A 7 mm round, PUR-jacketed cable leaves the side of a small gripper that rides on a moving arm. Stop the cable from kinking at the body, and keep any pull off the plug inside. Close the opening as well.

Datum: the cable's axis at the body's outer face. The wall there is 1.5 mm thick. It has a notch 9 mm wide with a round bottom, open toward a flat cover whose joint lies 4.5 mm from the axis. The cable is laid in from that side before the cover is screwed down. The body is 23 mm wide across the notch; chamfers leave 21 mm of its face flat. The cover's outer face is flush with it and runs on 10.5 mm past the joint. Behind the wall is a room 20 mm wide, whose floor lies 6.5 mm from the axis on the side away from the cover. Outside, the part may stand out 15 mm at most.

Dry indoor use, constant small bends. We need 1,000 a year, and any tooling has to stay small and cheap.

Pull and bending both have to pass from the jacket into the wall. I mould TPU straight over the cable. It holds the jacket along its whole length and flexes with it. The cable runs right through the tool, which needs only two simple halves.

The neck is 9.3 mm across in the 9 mm notch. Notch and cover squeeze its 1.15 mm wall by 0.15 mm, or 13%, which closes the opening. Its flat side faces the cover. Behind the wall an 11 mm flange, 1.5 mm thick, takes the pull.

Outside, a 15.4 mm foot hides the notch and reaches 3.2 mm past the cover's joint. The foot is straight for 2.5 mm. From there the body tapers over 10 mm to 11.5 mm, so it gets softer toward the tip. Three rows of slots, each 1.2 mm wide, cut it down to a 9 mm sleeve. Four spines, 2.4 mm wide, join the rings, so it bends without folding sharply.

The part in CadQuery (millimetres):

```python
"""Strain relief. Along z from the housing's face; +x points to the cap, which shuts the notch over the neck's flat."""

import cadquery as cq

WALL = 1.5
CABLE_D = 7
NECK_D, NECK_GRIP, FLANGE_D, FLANGE_T = 9, 0.15, 11, 1.5  # notch and cap squeeze the neck's wall by 13%
BOOT_FOOT_D, BOOT_FOOT_H, BOOT_TIP_D, BOOT_L, BOOT_EDGE = 15.4, 2.5, 11.5, 12.5, 0.8
BOOT_SLOTS, BOOT_SLOT_W, BOOT_SLEEVE, SPINE_W = (2.6, 5.6, 8.6), 1.2, 9, 2.4


def open_slot(plane, width, length):
    """A round end about the origin, running out along +x."""
    return (
        plane.moveTo(0, -width / 2)
        .lineTo(length, -width / 2)
        .lineTo(length, width / 2)
        .lineTo(0, width / 2)
        .threePointArc((-width / 2, 0), (0, -width / 2))
        .close()
    )


boot = (
    cq.Workplane("XZ")
    .polyline([(0, 0), (BOOT_FOOT_D / 2, 0), (BOOT_FOOT_D / 2, BOOT_FOOT_H), (BOOT_TIP_D / 2, BOOT_L), (0, BOOT_L)])
    .close()
    .revolve(360, (0, 0), (0, 1))
    .faces(">Z")
    .edges()
    .fillet(BOOT_EDGE)
)

for z in BOOT_SLOTS:
    plane = cq.Workplane("XY", origin=(0, 0, z))
    slot = (
        plane.circle(BOOT_FOOT_D)
        .circle(BOOT_SLEEVE / 2)
        .extrude(BOOT_SLOT_W)
        .cut(plane.rect(2 * BOOT_FOOT_D, SPINE_W).extrude(BOOT_SLOT_W))
        .cut(plane.rect(SPINE_W, 2 * BOOT_FOOT_D).extrude(BOOT_SLOT_W))
    )
    boot = boot.cut(slot)

for z, d, flat, length in ((0, NECK_D + 2 * NECK_GRIP, NECK_D / 2 + NECK_GRIP, WALL), (-WALL, FLANGE_D, NECK_D / 2, FLANGE_T)):
    boot = boot.union(open_slot(cq.Workplane("XY", origin=(0, 0, z)), d, flat).extrude(-length))

boot = boot.cut(
    cq.Workplane("XY", origin=(0, 0, -WALL - FLANGE_T))
    .circle(CABLE_D / 2)
    .extrude(WALL + FLANGE_T + BOOT_L)
)

result = boot
```
